When our flipper stands a steel plate on edge, the plate's foot rests on a ledge along the hinge. That ledge is yours.

Datum: the hinge line, with the table flat. The ledge's face is 120 mm out from it and square to the table, whose face is 62 mm below it. Five 19 mm ribs back the ledge, at y = -337.5, -175, -25, 262.5 and 412.5 along the hinge. The other table has the same ledge, turned half round about the vertical. With the tables face to face both lie in one plane, and a foot must be able to slide from one to the other. One ledge then swings away under a foot that stands on the other.

The load is 49 kN of sharp flame-cut edge; allow a third at any one place. The other table's 45 mm piston rod comes close underneath at y = 100. 80 a year.

For a foot to slide across without a gap, both ledges must reach past the hinge line and share the same plane. So they have teeth: six, 65 mm wide at 150 mm pitch, set off centre so that the turned copy meshes with 10 mm between teeth. They reach 20 mm past the line.

A square tooth tip would swing on a radius of √(120² + 20²) = 121.7 mm and lift the foot. A 14° bevel past the hinge line takes 5 mm off the tip and brings the radius to under 117 mm.

Sharp edges call for 450 HB wear plate, 19 mm thick, laser-cut, with its bevels milled, and welded to the ribs. The widest gap between ribs is 288 mm. A third of the load there gives about 370 MPa over the notch for the piston rod, even taken as a simple beam. That is modest for this steel.

The part in build123d (millimetres):

```python
"""Edge rest. x runs along the hinge, as the brief's y does, and y runs up from the hinge line, square to the table.
z runs outward from the ledge's back, which is 100.95 mm out from the hinge line. A leaf is a table with its frame; the other leaf's teeth pass between its own."""

import math
from build123d import *

T19 = 19.05
FACE = -62
ROD_RELIEF = (80, 12)  # diameter of the notch for the other leaf's piston rod; the second figure isn't used here
REST_L = 890
REST_LOW, REST_NOTCH, REST_TIP, REST_LEAD = -84, -24, 20, 14  # from the hinge line, square to the table; the bevel's angle
TOOTH_W, TOOTH_PITCH = 65, 150
TOOTH_Y = [TOOTH_PITCH * (k - 1 / 4) for k in range(-2, 4)]
CYL_Y = -100


def tan(degrees):
    return math.tan(math.radians(degrees))


def outline(points, radius=0):
    """A closed outline, with all its corners rounded if a radius is given."""
    area = sum(a[0] * b[1] - b[0] * a[1] for a, b in zip(points, [*points[1:], points[0]]))
    with BuildSketch(mode=Mode.PRIVATE) as shape:
        Polygon(*(points if area > 0 else points[::-1]), align=None)
        if radius:
            fillet(shape.vertices(), radius)
    return shape.sketch


def holes(points, diameter):
    with BuildSketch(mode=Mode.PRIVATE) as pattern:
        with Locations(*points):
            Circle(diameter / 2)
    return pattern.sketch


teeth = [corner for y in TOOTH_Y for corner in ((y - TOOTH_W / 2, REST_NOTCH), (y - TOOTH_W / 2, REST_TIP), (y + TOOTH_W / 2, REST_TIP), (y + TOOTH_W / 2, REST_NOTCH))]
with BuildPart() as rest:
    with BuildSketch():
        add(outline([(REST_L / 2, REST_LOW), (-REST_L / 2, REST_LOW), (-REST_L / 2, REST_NOTCH), *teeth[:-1]], 5))
        add(holes([(-CYL_Y, FACE - 2 - ROD_RELIEF[0] / 2)], ROD_RELIEF[0]), mode=Mode.SUBTRACT)  # clears the other leaf's piston rod
    extrude(amount=T19)
    with BuildSketch(Plane.YZ):  # the teeth's bevel
        add(outline([(0, T19), (REST_TIP, T19), (REST_TIP, T19 - REST_TIP * tan(REST_LEAD))]))
    extrude(amount=REST_L / 2, both=True, mode=Mode.SUBTRACT)

result = rest.part
```
